We need the floor of a tilting camera cradle for a drone. Two upright hangers carry it, one at each end. They are 6 mm thick and 25 mm wide fore and aft, and their outer faces must stand 86 mm from the middle, parallel to each other, because bearings line up on them. Each has two M3 threads in its sole, 15 mm apart.

A camera carrier 32 mm wide lies on top. Two M4 screws, 20 mm apart sideways, come up into it on the hangers' centre line. A 6.35 mm tripod screw may also come up 13 mm before or behind that line. Operators shift the carrier at least 20 mm to either side to balance the camera.

In a hard landing the carrier presses on the floor's middle with 195 N. When the cradle rolls and tilts, the floor's corners pass very close to the landing legs, so leave no metal there that does no work. The yearly need is 200.

The carrier must slide sideways and take screws on three lines, so the floor gets three slots, 132 × 6.6 mm, 13 mm apart. Any of them passes the tripod screw.

They leave only 22.2 mm of the 42 mm width to carry the load. Taken as a beam of 166 mm span, 195 N bends it with 8.1 N m. At 3 mm thickness that is 243 MPa. 7075-T6 yields at about 480, so it holds with a factor of two; 6061-T6, at about 275, would have almost no reserve.

At each end a rebate 0.5 mm deep takes the hanger's sole. The two shoulders are 160 mm apart, and the hangers butt against them, which sets their distance and keeps them parallel before the screws are tightened.

The ends narrow to 27 mm, just wider than the hangers, to clear the legs. Rebates, holes and outline are all cut on the router from sheet.

The part in CadQuery (millimetres):

```python
"""Tray. The rebates set the arms parallel and at their distance. The floor yields at about 385 N in its middle.

The origin is on the underside, midway between the hangers and below the tilt axis; the hangers' centre line is at y = 14, and -y is the front."""

import cadquery as cq

M3_HOLE = 3.2
TRAY_X = 86
TRAY_T = 3
TRAY_ARM_T = 6
TRAY_REBATE = 0.5
TRAY_OVERHANG = 1.5
TRAY_SCREW_PITCH = 15
TRAY_Y = 14
TRAY_W = 42
TRAY_FOOT = 25
TRAY_TAPER = 18
TRAY_SLOT_L, TRAY_SLOT_PITCH, TRIPOD_SLOT = 132, 13, 6.6  # slots for a 1/4-20 UNC tripod screw


def symmetric(half):
    """A closed outline from its right half."""
    return [*half, *[(-x, y) for x, y in reversed(half)]]


def tray_floor():
    """The slotted floor without its rebates."""
    edge = [(TRAY_X - TRAY_TAPER, TRAY_W / 2), (TRAY_X - TRAY_ARM_T - 1, TRAY_FOOT / 2 + 1), (TRAY_X + TRAY_OVERHANG, TRAY_FOOT / 2 + 1)]
    outline = symmetric([*[(x, -y) for x, y in edge], *reversed(edge)])
    return (
        cq.Workplane("XY", origin=(0, TRAY_Y, 0))
        .polyline(outline)
        .close()
        .extrude(TRAY_T)
        .edges("|Z")
        .fillet(1.5)
        .rarray(1, TRAY_SLOT_PITCH, 1, 3)
        .slot2D(TRAY_SLOT_L, TRIPOD_SLOT)
        .cutBlind(TRAY_T)
        .rarray(2 * TRAY_X - TRAY_ARM_T, TRAY_SCREW_PITCH, 2, 2)
        .circle(M3_HOLE / 2)
        .cutBlind(TRAY_T)
    )


floor = tray_floor()
rebates = (
    cq.Workplane("XY", origin=(0, TRAY_Y, TRAY_T - TRAY_REBATE))
    .pushPoints([(side * TRAY_X, 0) for side in (1, -1)])
    .box(2 * TRAY_ARM_T, TRAY_W, TRAY_REBATE, centered=(True, True, False))
)
tray = floor.cut(rebates)

result = tray
```
